A vacuum cup for lifting glass needs its sealing rim. Six cups per machine make 1,200 a year.

The cup is an aluminium disc of 266 mm diameter with a flat face and a straight edge 7 mm deep. Take the face as the datum. A ribbed rubber tread covers it out to 115.5 mm radius and stands 3 mm high. The glass comes to rest on the tread, which carries the load; the rim only has to seal. It must touch the glass well before the tread does, and close on panes that are not quite flat.

At 0.7 bar below the atmosphere each cup should pull at least 4 kN. The rim meets rain, dust and glass edges, and it wears, so dealers must be able to replace it.

The rim has to bend easily at its edge and stay put at its root. I mould it in NBR as one ring that is glued to the disc; a dealer cuts a worn one away and glues on a new one.

The root is a flat band from 116 to 133 mm radius, 2.5 mm thick. A skirt 7 mm deep covers the disc's edge. It centres the ring and gives the glue a second face, so the rim does not peel when a pane drags sideways.

From there the lip flares outward and thins from about 4.2 mm, measured square to its front, to under 2 mm at its tip. The tip stands 9 mm above the disc's face, 6 mm higher than the tread. It meets the glass first and must give 6 mm before the tread bears. The tip lies at 144 mm radius, so the cup pulls 0.065 m² × 70 kPa = 4.6 kN.

The root must let the glass down onto the tread. The band's front therefore lies 0.5 mm lower than the tread all the way out to 133 mm radius, which leaves room for the tread to squash, and the flare to the tip starts only there. With a 3.5 mm band and a flare from 128 mm radius, the rim would be 5.2 mm thick at the disc's edge, 2.2 mm higher than the tread. It has solid aluminium behind it there, so it would take load that the tread should carry.

The section has no undercut along the axis. A two-plate compression mould that parts at the tip is enough, and 1,200 a year do not call for more.

The model, in CadQuery:

```python
"""Cup lip. The disc's face lies at z = 37, and the glass is toward +z."""

import cadquery as cq

CUP_D = 290
CUP_H = 46
CUP_DISC_R = 133
CUP_FACE = 37
CUP_SEAT_R = 116
LIP_FRONT = [(CUP_SEAT_R, CUP_FACE), (CUP_SEAT_R + 0.5, CUP_FACE + 2.5), (CUP_DISC_R, CUP_FACE + 2.5), (CUP_D / 2 - 1, CUP_H), (CUP_D / 2, CUP_H - 1.5)]  # flat to the disc's edge, 0.5 mm lower than the tread
LIP_BACK = [(CUP_DISC_R + 4, CUP_FACE), (CUP_DISC_R + 3, CUP_FACE - 7), (CUP_DISC_R, CUP_FACE - 7), (CUP_DISC_R, CUP_FACE)]

lip = (
    cq.Workplane("XZ")
    .polyline(LIP_FRONT + LIP_BACK)
    .close()
    .revolve(360, (0, 0, 0), (0, 1, 0))
)

result = lip
```
